Behind a robot's elbow, a motor rolls the forearm through one gear pair and a reducer. This part closes the elbow barrel, carries the motor and encloses the gears in grease. Datum: the forearm's axis and the barrel's rear face.

- Barrel: 226 mm bore, with six M8 threads on a 248 circle at 24° below, 24° above and 68° above horizontal on each side. A rubber ring in the barrel seals the joint.
- Reducer: it lies in the barrel, and its case, 182 mm across, stands out 4 mm behind the datum. The heads of its screws reach 217 mm across and end 8 mm ahead of the datum.
- Motor: 15 kg, 130 mm square, 110 pilot, four M8 on a 145 circle. Its face is 112 mm behind the datum and its shaft 100 mm below the axis. Its pilot is 4 mm long and squeezes a rubber ring of 2 mm cord to 1.6 mm on the floor of its bore.
- Its pinion is 56 mm across the tips; the wheel on the axis is 152. Both lie between 70 and 87 mm behind the datum.
- A cable tube, 48 mm at its seat, is held on the axis. The wheel's bearing runs on it.
- From 100 mm below the axis downward, two cheeks leave 192 mm.
- Peak tooth force: about 0.64 kN.
- 300 a year.

The gears' centre distance matters most here. The tube that carries the wheel and the motor that carries the pinion both sit in this one casting, so their two bores are cut in the same set-up. The barrel's fit has no say in the 100 mm between them.

The case is sand-cast in A356 with a core, because it hangs out behind the elbow and the tooth force is small. Walls are about 10 mm round the wheel, whose room is 162 mm across and leaves 5 mm over the tips.

- **Joint:** a 5 mm spigot with 0.04 mm of play centres the case, and a 14 mm flange takes the six screws.
- **Rear:** motor pad and tube boss end in one plane, so one milling cut faces both.
- **Shaft opening:** 62 mm, so the 56 mm pinion goes in already mounted on the motor.
- **Ports:** M8 x 1, one for grease at the back and two plugged vents at the sides for the first filling.

The part in FreeCAD (millimetres):

```python
"""J4 gear case. J4 is the forearm's roll.

Measured from the elbow's axis, x forward and z up: the forearm's axis lies at z = 230, and the barrel's rear face at x = -116.
"""

import math
import FreeCAD as App
import Part
from FreeCAD import Vector

XP = Vector(1, 0, 0)
XN = Vector(-1, 0, 0)
SIDES = (-1, 1)  # right, left
FOREARM_RISE = 230
STOCK = 3
DRAFT = 1.2
LEAD = 1
SLIP = 0.04
PITCH = {4: 0.7, 5: 0.8, 6: 1, 8: 1.25, 10: 1.5, 12: 1.75, 16: 2, 20: 2.5, 24: 3}
FINE = {8: 1, 10: 1, 16: 1.5}  # of DIN 71412 nipples and DIN 906 plugs
CLEAR = {4: 4.5, 5: 5.5, 6: 6.6, 8: 9, 10: 11, 12: 13.5, 16: 17.5, 20: 22}

ELBOW_MOTOR_PILOT = 110
ELBOW_MOTOR_BOLTS = (145, 8)  # circle, thread
J4_PINION_RADIUS, J4_WHEEL_RADIUS = 2 * 26 / 2, 2 * 74 / 2
WRIST_MOTOR_RING_GAP = 0.8 * 2  # what it is squeezed to
MOTOR_SPIGOT = 4
PILOT_DEPTH = MOTOR_SPIGOT + WRIST_MOTOR_RING_GAP


def polar(r, angle):
    return r * math.cos(math.radians(angle)), r * math.sin(math.radians(angle))


def oblong(u0, u1, v0, v1, r):
    return [(u0, v0, r), (u1, v0, r), (u1, v1, r), (u0, v1, r)]


def drill_point(d):
    return d / 2 / math.tan(math.radians(59))


def core_size(thread):
    return round(thread - PITCH[thread] + 0.001, 1) if thread != 12 else 10.2


def figure(points):
    """A wire through corners (u, v) or (u, v, radius)."""
    spots, arcs = [Vector(p[0], p[1], 0) for p in points], []
    for k, p in enumerate(spots):
        r = points[k][2] if len(points[k]) > 2 else 0
        if not r:
            arcs.append((p, None, p))
            continue
        a = (spots[k - 1] - p).normalize()
        b = (spots[(k + 1) % len(spots)] - p).normalize()
        half = a.getAngle(b) / 2
        middle = (a + b).normalize()
        arcs.append((p + a * (r / math.tan(half)), p + middle * (r / math.sin(half) - r), p + b * (r / math.tan(half))))
    edges = []
    for (first, mid, last), (following, _, _) in zip(arcs, arcs[1:] + arcs[:1]):
        if mid is not None:
            edges.append(Part.Arc(first, mid, last).toShape())
        edges.append(Part.LineSegment(last, following).toShape())
    return Part.Wire(edges)


def spun(profile, at, way):
    """A body of revolution from (radius, height) corners."""
    body = Part.Face(figure(profile)).revolve(Vector(0, 0, 0), Vector(0, 1, 0), 360)
    body.Placement = App.Placement(at, App.Rotation(Vector(0, 1, 0), way))
    return body


def post(u0, u1, v0, v1, r, x0, x1, edge=0):
    """An oblong in y and z, drawn at x0 and pulled along x to x1, with draft and a rounded far edge."""
    inset = abs(x1 - x0) * math.tan(math.radians(DRAFT))
    near = figure(oblong(u0, u1, v0, v1, r)).translated(Vector(0, 0, x0))
    far = figure(oblong(u0 + inset, u1 - inset, v0 + inset, v1 - inset, r - inset)).translated(Vector(0, 0, x1))
    body = Part.makeLoft([near, far], True, True)
    if edge:
        body = body.makeFillet(edge, [e for e in body.Edges if abs(e.CenterOfMass.z - x1) < 1e-3])
    # x, y, z become y, z, x
    return body.rotated(Vector(0, 0, 0), Vector(1, 1, 1), 120)


def seat(at, way, d, depth, boss=0, lead=0):
    """A bore or round spot face. at: the middle of its floor; boss: what stays standing."""
    r, b = d / 2, boss / 2
    mouth = [(r, depth - lead), (r + lead, depth)] if lead else [(r, depth)]
    return spun([(b, 0), (r, 0), *mouth, (b, depth)], at, way)


def tapped(at, way, thread, depth):
    r, core, end = thread / 2, core_size(thread) / 2, depth + 2 * PITCH[thread]
    return spun([(0, 0), (r, 0), (r, -depth), (core, -depth), (core, -end), (0, -end)], at, way)


def port(at, way, thread, depth, run=0):
    """The hole of a grease nipple or a screw plug: tapped right through, or to depth and drilled on."""
    r, core = thread / 2, (thread - FINE[thread]) / 2
    if not run:
        return Part.makeCylinder(r, depth, at, way * -1)
    return spun([(0, 0), (r, 0), (r, -depth), (core, -depth), (core, -run), (0, -run - drill_point(2 * core))], at, way)


BARREL_REAR = -116
J4_BORE = 226
GEAR_CASE_BOLTS = [(i * y, z) for i in SIDES for y, z in (polar(124, a) for a in (-24, 24, 68))]
J4_MOTOR_AT = Vector(-228, 0, FOREARM_RISE - J4_PINION_RADIUS - J4_WHEEL_RADIUS)


def barrel(x):
    return Vector(x, 0, FOREARM_RISE)


GEAR_CASE_FLANGE, GEAR_CASE_BACK = 14, -219
GEAR_CASE_WALL_X = -206
J4_TUBE_FIT = 48
J4_INLET = port(barrel(GEAR_CASE_BACK) + Vector(0, -58, 22), XN, 8, GEAR_CASE_WALL_X - GEAR_CASE_BACK)  # for the grease
GEAR_CASE_PORT_AT = (-168, 80, 150)
GEAR_CASE_PORTS = [
    port(Vector(GEAR_CASE_PORT_AT[0], s * GEAR_CASE_PORT_AT[1], GEAR_CASE_PORT_AT[2]), Vector(0, s, 0), 8, 10, 46)
    for s in SIDES
]  # plugged vents for the first filling
GEAR_CASE_SCREWS = [
    Part.makeCylinder(CLEAR[8] / 2, GEAR_CASE_FLANGE, barrel(BARREL_REAR - GEAR_CASE_FLANGE) + Vector(0, y, z), XP)
    for y, z in GEAR_CASE_BOLTS
]
MOTOR_HOLES = [
    tapped(J4_MOTOR_AT + Vector(0, *polar(ELBOW_MOTOR_BOLTS[0] / 2, 45 + 90 * k)), XN, ELBOW_MOTOR_BOLTS[1], 15)
    for k in range(4)
]
GEAR_CASE_CUTS = [
    seat(barrel(BARREL_REAR + 5), XP, J4_BORE + 14, STOCK + 1),
    seat(barrel(BARREL_REAR), XP, 380, 5 + STOCK + 1, boss=J4_BORE - SLIP),
    Part.makeBox(STOCK + 1, 150, 230, Vector(J4_MOTOR_AT.x - STOCK - 1, -150 / 2, 168 - 230 / 2)),
    seat(J4_MOTOR_AT + XP * PILOT_DEPTH, XN, ELBOW_MOTOR_PILOT, PILOT_DEPTH, lead=0.5),
    seat(barrel(GEAR_CASE_WALL_X + 1), XN, J4_TUBE_FIT, GEAR_CASE_WALL_X + 1 - J4_MOTOR_AT.x, lead=LEAD),
    *MOTOR_HOLES,
    J4_INLET,
    *GEAR_CASE_PORTS,
    *GEAR_CASE_SCREWS,
]


def gear_case_outer():
    face, back, z = BARREL_REAR + STOCK, J4_MOTOR_AT.x - STOCK, J4_MOTOR_AT.z
    flange = BARREL_REAR - GEAR_CASE_FLANGE
    body = spun([
        (0, face + 5), (J4_BORE / 2 + STOCK - 0.3, face + 5), (J4_BORE / 2 + STOCK, face), (135, face),
        (134.5, flange, 3), (113, flange, 4), (112, flange - 28, 10), (92, flange - 42, 10),
        (91, GEAR_CASE_BACK, 16), (38, GEAR_CASE_BACK), (37, back), (0, back),
    ], barrel(0), XP)
    body = body.fuse(post(-69, 69, z - 68, z + 69, 14, face - 0.5, back))
    x, y, w = GEAR_CASE_PORT_AT
    body = body.fuse(post(-y - 0.8, y + 0.8, w - 14, w + 14, 5, face - 0.5, x - 14, 3))
    return body.removeSplitter()


def gear_case_room():
    wheel = spun([
        (0, -60), (98, -60), (98, -150, 8), (81, -164), (81, GEAR_CASE_WALL_X, 4),
        (J4_TUBE_FIT / 2 - 4, GEAR_CASE_WALL_X), (J4_TUBE_FIT / 2 - 4, -270), (0, -270),
    ], barrel(0), XP)
    pinion = spun([
        (0, -140), (44, -140, 8), (44, GEAR_CASE_WALL_X + 1, 4),
        (31, GEAR_CASE_WALL_X + 1), (31, -270), (0, -270),
    ], Vector(0, 0, J4_MOTOR_AT.z), XP)
    return wheel.fuse(pinion).removeSplitter()


outer = gear_case_outer()
room = gear_case_room()

piece = outer.cut(room)
for cutter in GEAR_CASE_CUTS:
    piece = piece.cut(cutter)

result = piece.removeSplitter()
Part.show(result)
```
